- Carries everything that turns in a servo motor, at 2,500 rpm. Stations in mm from the motor's mounting face, plus toward the gearbox.
- 16 to 41: gearbox clamping hub, plain 11 k6.
- -3 to 4: seal lip, 22 across.
- -23 to -8: bearing, bore 25, fixed both ways, with a circlip ahead.
- -124 to -34: rotor core, bore 32, with a ring of bore 31.87 pressed on at each end; the core's key tabs are 7.9 wide and reach in to radius 13.3.
- -148 to -128: brake hub, bore 25, key 8 x 7 x 18, circlip behind.
- -193 to -181: bearing, bore 17.
- -225 to -199: resolver rotor, bore 12, key 4 x 4 x 10, on a 1 mm shim, clamped by an M5 screw in the tail.
- Loads: 30 N m; 490 N across at 28.5; 196 N along.

The slim end decides the steel. At 30 N m it sees 16 x 30 / (π x 0.011³) = 115 MPa of shear, and the side load adds 54 MPa of bending at its root. I take 42CrMo4 and put a 2 mm fillet there. With the shoulder at 16 the fillet would run to 18 and stop a hub with a plain bore 2 mm short of its place. So the shoulder lies at 14, and the fillet ends at 16, where the hub begins. The hub has no stop there; its clamp takes the 196 N along.

Everything slides on from its own end, so the diameters fall both ways from a collar of 37. Ahead of it come 31, 25, 22 and 11. Behind it come 31.94 for the core, 25, 17 and 12. The front ring stops against the collar.

The keyway for the core's tabs is 8 wide and open to the rear, so the laminations can be threaded on. Its floor lies at radius 13, just above the brake hub's seat.

The shaft is turned and milled, the seal track induction-hardened, and the seats ground between centres. Reliefs 0.25 deep let the wheel run out at the shoulders. They are as wide as the circlip grooves, so one tool cuts both.

The model, in build123d:

```python
"""Shaft."""

import math
from build123d import *

LEAD_IN = 0.5
PITCH = {3: 0.5, 4: 0.7, 5: 0.8, 6: 1}
FLANGE_T = 14
HOUSING_L = 174
HOUSING_X = -FLANGE_T
PLATE_X = HOUSING_X - HOUSING_L
PLATE_T = 9
COVER_X = PLATE_X - PLATE_T
COVER_SEAT_H = 4.7
SHEET_T, SHEETS = 0.5, 160
STACK_L = SHEET_T * SHEETS
STACK_X = -39
STACK_END_X = STACK_X - STACK_L
CORE_BORE = 32
CORE_PLAY = 0.06
BALANCE_T = 5
FRONT_BEARING, REAR_BEARING = (25, 52, 15), (17, 40, 12)  # 6205 and 6203, 2RS C3, 150 C grease: bore, outside, width
FRONT_BEARING_X, REAR_BEARING_X = -8, -181  # their front faces
FRONT_SHOULDER_X = FRONT_BEARING_X - FRONT_BEARING[2]
SEAL_D = 22
CLIP_GROOVE_D = 23.9
CLIP_GROOVE_W = 1.3
BRAKE_HUB_X = -128
BRAKE_HUB_L = 20
BRAKE_HUB_BORE = 25
KEY_W = 8
KEY_H = 7
KEY_L = 18
KEY_DEPTH = 4
KEY_X = BRAKE_HUB_X - BRAKE_HUB_L / 2
RESOLVER_L = 26
RESOLVER_BORE = 12
RESOLVER_PILOT_H = 3
RESOLVER_SEAT_X = COVER_X - COVER_SEAT_H
RESOLVER_X = RESOLVER_SEAT_X + RESOLVER_PILOT_H - 0.3
SHIM_T = 1
TAIL_KEY_W = 4
TAIL_KEY_L = 10
TAIL_KEY_DEPTH = 2.5
TAIL_KEY_X = RESOLVER_X - 1.5 - TAIL_KEY_L / 2
TIP_X, STUB_D, STUB_L = 41, 11, 25
STUB_FILLET = 2
SHOULDER_D, COLLAR_D, COLLAR_L = 31, 37, 3
K5, SLIP = 0.01, 0.02  # on bearing journals; off the seats of hubs
UNDERCUT = 0.25  # grinding reliefs, as wide as the circlip grooves
TAB_WAY_DEPTH, TAIL_THREAD, CENTRE_D = 3, 11, (3, 6.5)
TAIL_X = RESOLVER_X - RESOLVER_L + 1


def outline(points, plane=Plane.XY):
    """A face through the points; a third number rounds that corner."""
    with BuildSketch() as sketch:
        with BuildLine():
            Polyline(*[p[:2] for p in points], close=True)
        make_face()
        for x, y, radius in (p for p in points if len(p) == 3):
            fillet(sketch.vertices().sort_by_distance((x, y, 0))[0], radius)
    return plane * sketch.sketch.face()


def section(points):
    """Half a section through the z axis, from (radius, z)."""
    return outline(points, Plane.XZ)


def drill_depth(size, thread):
    return thread + 2 * PITCH[size]


def tapped(size, depth):
    """A blind tapped hole below z = 0, with the tap drill's run-out and point."""
    r, deep = (size - PITCH[size]) / 2, drill_depth(size, depth)
    with BuildPart() as hole:
        revolve(section([(0, 0), (size / 2, 0), (size / 2, -depth), (r, -depth), (r, -deep), (0, -deep - 0.6 * r)]), Axis.Z)
    return hole.part


CORE_SEAT_X = STACK_X + BALANCE_T
CORE_SEAT_END_X = STACK_END_X - BALANCE_T - 1
SEAL_TRACK_END_X = FRONT_BEARING_X + 3.2
RESOLVER_SHOULDER_X = RESOLVER_X + SHIM_T
CLIP_GROOVES = (FRONT_BEARING_X, BRAKE_HUB_X - BRAKE_HUB_L - CLIP_GROOVE_W)  # their rear flanks
STUB_ROOT_X = TIP_X - STUB_L - STUB_FILLET  # the fillet ends where the clamping hub begins
STUB = (STUB_D, STUB_ROOT_X, TIP_X)
SEAL_TRACK = (SEAL_D, SEAL_TRACK_END_X, STUB_ROOT_X)
FRONT_JOURNAL = (FRONT_BEARING[0] + K5, FRONT_SHOULDER_X, SEAL_TRACK_END_X)
CORE_SEAT = (CORE_BORE - CORE_PLAY, CORE_SEAT_END_X, CORE_SEAT_X)
HUB_SEAT = (BRAKE_HUB_BORE - SLIP, REAR_BEARING_X, BRAKE_HUB_X)
REAR_JOURNAL = (REAR_BEARING[0] + K5, RESOLVER_SHOULDER_X, REAR_BEARING_X)
RESOLVER_SEAT = (RESOLVER_BORE - SLIP, TAIL_X, RESOLVER_SHOULDER_X)
TAB_WAY = (BRAKE_HUB_X, STACK_X - 0.5)  # centres of its two ends
RELIEFS = [(d, rear) for d, rear, _ in (SEAL_TRACK, FRONT_JOURNAL)] + [(d, front - CLIP_GROOVE_W) for d, _, front in (CORE_SEAT, HUB_SEAT, REAR_JOURNAL, RESOLVER_SEAT)]


def shaft_steps(stock=0):
    """The outline ahead of the collar and behind it, each from its end inward, with stock on the ground seats."""
    def step(seat, end, root, way, across=LEAD_IN, along=LEAD_IN):
        r = seat[0] / 2
        return [(r - across, seat[end]), (r + stock, seat[end] + way * along * (1 + stock / across)), (r + stock, seat[root])]

    collar_x = CORE_SEAT_X + COLLAR_L
    stub = step(STUB, 2, 1, -1)
    front = [
        *stub[:2], (*stub[2], STUB_FILLET), *step(SEAL_TRACK, 2, 1, -1, 1.2, 3), *step(FRONT_JOURNAL, 2, 1, -1),
        (SHOULDER_D / 2, FRONT_SHOULDER_X), (SHOULDER_D / 2, collar_x, 1), (COLLAR_D / 2, collar_x), (COLLAR_D / 2, CORE_SEAT_X),
    ]
    rear = [
        *step(RESOLVER_SEAT, 1, 2, 1), *step(REAR_JOURNAL, 1, 2, 1), *step(HUB_SEAT, 1, 2, 1, 1, 1),
        (SHOULDER_D / 2, BRAKE_HUB_X), (SHOULDER_D / 2, CORE_SEAT_END_X - 2), (CORE_SEAT[0] / 2 + stock, CORE_SEAT_END_X + 4 * stock), (CORE_SEAT[0] / 2 + stock, CORE_SEAT_X),
    ]
    return front, rear


front, rear = shaft_steps()
tip, tail = (d / 2 for d in CENTRE_D)
with BuildPart() as shaft:
    revolve(section([(0, TIP_X - tip / math.tan(math.pi / 6)), (tip, TIP_X), *front, *rear[::-1], (tail, TAIL_X), (0, TAIL_X + tail / math.tan(math.pi / 6))]), Axis.Z)
    for floor, x in [(d - 2 * UNDERCUT, x) for d, x in RELIEFS] + [(CLIP_GROOVE_D, x) for x in CLIP_GROOVES]:
        revolve(section([(floor / 2, x), (COLLAR_D, x), (COLLAR_D, x + CLIP_GROOVE_W), (floor / 2, x + CLIP_GROOVE_W)]), Axis.Z, mode=Mode.SUBTRACT)
    with BuildSketch(Plane((0, BRAKE_HUB_BORE / 2 - KEY_DEPTH, KEY_X), x_dir=(0, 0, 1), z_dir=(0, 1, 0))):
        SlotOverall(KEY_L, KEY_W)
    with BuildSketch(Plane((0, RESOLVER_BORE / 2 - TAIL_KEY_DEPTH, TAIL_KEY_X), x_dir=(0, 0, 1), z_dir=(0, 1, 0))):
        SlotOverall(TAIL_KEY_L, TAIL_KEY_W)
    with BuildSketch(Plane((0, CORE_BORE / 2 - TAB_WAY_DEPTH, 0), x_dir=(0, 0, 1), z_dir=(0, 1, 0))):  # open to the rear, for the laminations' tabs
        with Locations((sum(TAB_WAY) / 2, 0)):
            SlotCenterToCenter(TAB_WAY[1] - TAB_WAY[0], KEY_W)
    extrude(amount=KEY_H, mode=Mode.SUBTRACT)
    with Locations(Location((0, 0, TAIL_X), (180, 0, 0))):
        add(tapped(5, TAIL_THREAD), mode=Mode.SUBTRACT)

result = shaft.part
```
